Needed: 3,000 a year of the fixed thread on which a hand plane's depth wheel runs. It stands square on a flat iron face, our datum, in a No. 10-32 left-hand hole tapped 8.3 mm deep, and the wheel's 9/32-24 left-hand bore, 16 mm long, travels on it between 0 to 16 mm and 9 to 25 mm from that face. A hard turn of the wheel against its stop puts about 0.5 N m on the stud in the loosening direction; it is fitted through the wheel, from the wheel's far side, and works in dry workshops.

Since the stud goes in through the wheel, nothing on it can be larger than its main thread, so it has no hexagon and is driven by a slot 1.2 mm wide and 2 mm deep in its end. It is turned from free-cutting steel bar, which suits two threads on one small piece.

The main thread is 26.5 mm long with a chamfer over the last 1.5 mm, so the wheel keeps its full 16 mm of engagement at the far end. The root is 7 mm long and stays clear of the hole's bottom. A relief 3.6 mm in diameter behind the shoulder lets it seat flat. Tightened with 2 N m, the root pulls 2 / (0.2 × 0.00483) = about 2 kN, or 200 MPa in the relief, and the shoulder's grip resists the 0.5 N m. Thread locker backs it up.

The model, in OpenSCAD:

```openscad
// Depth stud.

$fn = 96;

IN = 25.4;
NO_10 = 0.19 * IN;
DEPTH_THREAD = 9 / 32 * IN;  // 9/32-24 left-hand
STUD_L = 26.5;
STUD_ROOT = 7;  // the root is No. 10-32 left-hand, so that drawing the iron in tightens it
STUD_SLOT = [1.2, 2];

STUD_SECTION = [
    [0, STUD_L], [2, STUD_L], [DEPTH_THREAD / 2, STUD_L - 1.5], [DEPTH_THREAD / 2, 0],
    [1.8, 0], [1.8, -1.3], [NO_10 / 2, -1.3],
    [NO_10 / 2, 0.6 - STUD_ROOT], [NO_10 / 2 - 0.6, -STUD_ROOT], [0, -STUD_ROOT]
];

module stud() {
    difference() {
        rotate_extrude() polygon(STUD_SECTION);

        // slot for the driver
        translate([0, 0, STUD_L])
            cube([2 * DEPTH_THREAD, STUD_SLOT[0], 2 * STUD_SLOT[1]], center = true);
    }
}

stud();
```
